- Keeps a spherical plain bearing on the end of a pivot stub when a track unit is pushed sideways.
- Datum: the outer face of the bearing's inner ring. The ring has a 90 mm bore, and its face is 98 mm across.
- Stub: ends 1 mm below that face, with three M12 threads, 26 mm deep, on a 60 mm circle.
- Side thrust: 30 kN. The ring must stay clamped and not creep on the stub.
- Room: a closed cap surrounds the place, 116 mm across inside and 24 mm deep from the datum, bolt heads included.
- Sealed from mud, but not oiled.
- 200 a year.

Clamping, not the thrust, loads this plate hardest. The stub stops 1 mm short, so the plate rests only on the ring, at a mean radius of 47 mm, while the bolts pull at 30 mm. Three M12 at about 40 kN each bend it with 120 kN x 17 mm. On the bolt circle 148 mm of metal remains between the holes, and at 14 mm thickness that gives some 420 MPa.

Structural steel would dish and lose its clamp, so it is 42CrMo4, hardened and tempered. There is little room to go thicker: 14 mm plus a 7.5 mm bolt head takes 21.5 of the 24 mm.

The outside is 98 mm, the full face of the ring and no more, so it stays clear of the outer ring as the bearing tilts. It is a disc turned from bar, with three plain 13.5 mm holes.

CAD program (CadQuery, mm):

```python
"""Pivot end plate."""

import math
import cadquery as cq

CLEARANCE = {8: 9, 10: 11, 12: 13.5, 16: 17.5, 20: 22}
PIVOT_PLATE = (98, 14)
PIVOT_PLATE_PCD = 60
PIVOT_END_THREAD = (12, 26)


def circle_of(count, diameter, start=90):
    """Places on a bolt circle."""
    return [(diameter / 2 * math.cos(a), diameter / 2 * math.sin(a)) for a in (math.radians(start + 360 * k / count) for k in range(count))]


PIVOT_PLATE_HOLES = circle_of(3, PIVOT_PLATE_PCD)


def end_plate(diameter, thickness, holes, bolt, edge=1):
    return (
        cq.Workplane("XY")
        .circle(diameter / 2)
        .extrude(thickness)
        .edges("%CIRCLE")
        .chamfer(edge)
        .faces(">Z")
        .workplane(origin=(0, 0, thickness))
        .pushPoints(holes)
        .hole(CLEARANCE[bolt])
    )


result = end_plate(*PIVOT_PLATE, PIVOT_PLATE_HOLES, PIVOT_END_THREAD[0])
```
